The sweeper's litter bin lifts off its suction duct whenever it is emptied, and must seal again when it comes down. This part closes that joint.

Datum: the duct's axis and the top face of its flange. The flange is flat, 220 mm outside and 164 mm in the bore, and stays on the chassis. The bin's flat underside, with a matching 164 mm hole, comes to rest 7 mm above the flange when empty and about 5 mm above it when full. It arrives nearly square and leaves upward.

The duct runs at up to 5 kPa below the air outside. Grit, leaves and water rush through the bore at 35 m/s. Make 120 a year, plus spares that a dealer can fit.

The gap changes from 7 to 5 mm with the load, so the seal must be soft enough to follow it without holding the bin up. A 10 mm foam ring is squeezed by 3 mm when the bin is empty and by about 5 mm when it is full, so it always presses on both faces. The material is soft closed-cell EPDM foam, in sheet 10 mm thick. "Foam" alone is not enough to order by: an open-cell foam would let air through and soak up water.

The ring is 212 mm outside and 168 mm inside. The inner edge stands 2 mm back from the 164 mm bore, out of the direct stream of grit, and the outer edge stays 4 mm inside the flange. That leaves a face 22 mm wide, ample for 5 kPa.

It is glued to the flange, because the bin is the part that leaves. A plain ring is cut from sheet by laser without a tool, and a dealer can scrape off the old one and stick on another.

The model, in CadQuery:

```python
"""Duct seal, drawn unsqueezed. The origin is on the duct's axis, halfway up the ring: 5 mm above the flange's top face."""

import cadquery as cq

DUCT_D = 168
SEAL_T = 10

# soft closed-cell EPDM foam: open cells would leak air and soak up water
result = (
    cq.Workplane("XY")
    .circle((DUCT_D + 44) / 2)
    .circle(DUCT_D / 2)
    .extrude(SEAL_T / 2, both=True)
)
```
